- Job: holds the foot of a sheet-steel tower wall to the housing below it, so that the wall stands in place for welding.
- Datum: the wall's inner face is y = 0, with y running into the tower; the housing's top is z = 0; x runs forward from the tower's rear.
- The wall is 1.5 mm thick with 4.5 mm holes at x = 14 and 63, z = 10. M4 screws, 6 mm long, come from outside, and nobody can hold a nut inside.
- The wall's own rear flange fills x = 2.5 to 4.
- Drain holes in the housing's top begin at y = 22.5 and must stay open.
- The room ends at x = 80 and z = 25.
- Load: the screws' clamping only; welds carry the rest. Coated with the frame.
- 500 a year.

Two faces at right angles have to be joined, so this is a folded angle, laser-cut from 1.5 mm DC01 and welded down by its base.

The base is 18 mm deep, which stops 4.5 mm short of the drain holes. The upright is 17 mm high. The length is 63 mm: 7 mm beyond each screw, and 3 mm clear of the wall's flange at the rear.

A thread cut in 1.5 mm sheet would have only two turns of M4. The upright therefore has 5.4 mm holes for clinch nuts, which hold themselves against turning. A nut 7.9 mm across at z = 10 keeps about 3 mm from both the bend and the top edge, so it is pressed into flat metal. The inside bend radius is 1.5 mm.

CAD program (OpenSCAD, mm):

```openscad
// Tower lug. Here y runs out of the tower, against the brief's y, so the lug lies at y = -18 to 0; x and z are the brief's.

$fn = 96;

eps = 0.01;

SHEET = 1.5;  // all folded sheet
BEND_R = 1.5;
CLINCH_HOLE = 5.4;
FLANGE = 18;
LUG_SCREWS = [14, 63];
LUG_SCREW_Z = 10;
LUG_H = 17;
LUG_END = 7;

// Points on an arc about c, from angle a to angle b.
function arc(c, r, a, b, steps = $fn / 4) =
    [for (i = [0:steps]) let (t = a + (b - a) * i / steps) c + r * [cos(t), sin(t)]];

// Folded section: the flange along x, the upright along y, the outer corner at the origin.
module folded() {
    outer_r = BEND_R + SHEET;
    centre = [-outer_r, outer_r];
    polygon(concat(
        [[-FLANGE, 0]],
        arc(centre, outer_r, 270, 360),
        [[0, LUG_H], [-SHEET, LUG_H]],
        arc(centre, BEND_R, 360, 270),
        [[-FLANGE, SHEET]]
    ));
}

// Holes that reach depth to each side of the XZ plane.
module holes(places, d, depth = SHEET) {
    for (p = places)
        translate([p[0], 0, p[1]])
            rotate([90, 0, 0])
                cylinder(d = d, h = 2 * (depth + eps), center = true);
}

module lug() {
    difference() {
        translate([LUG_SCREWS[0] - LUG_END, 0, 0])
            rotate([90, 0, 90])
                linear_extrude(LUG_SCREWS[1] - LUG_SCREWS[0] + 2 * LUG_END)
                    folded();
        holes([for (x = LUG_SCREWS) [x, LUG_SCREW_Z]], CLINCH_HOLE);
    }
}

lug();
```
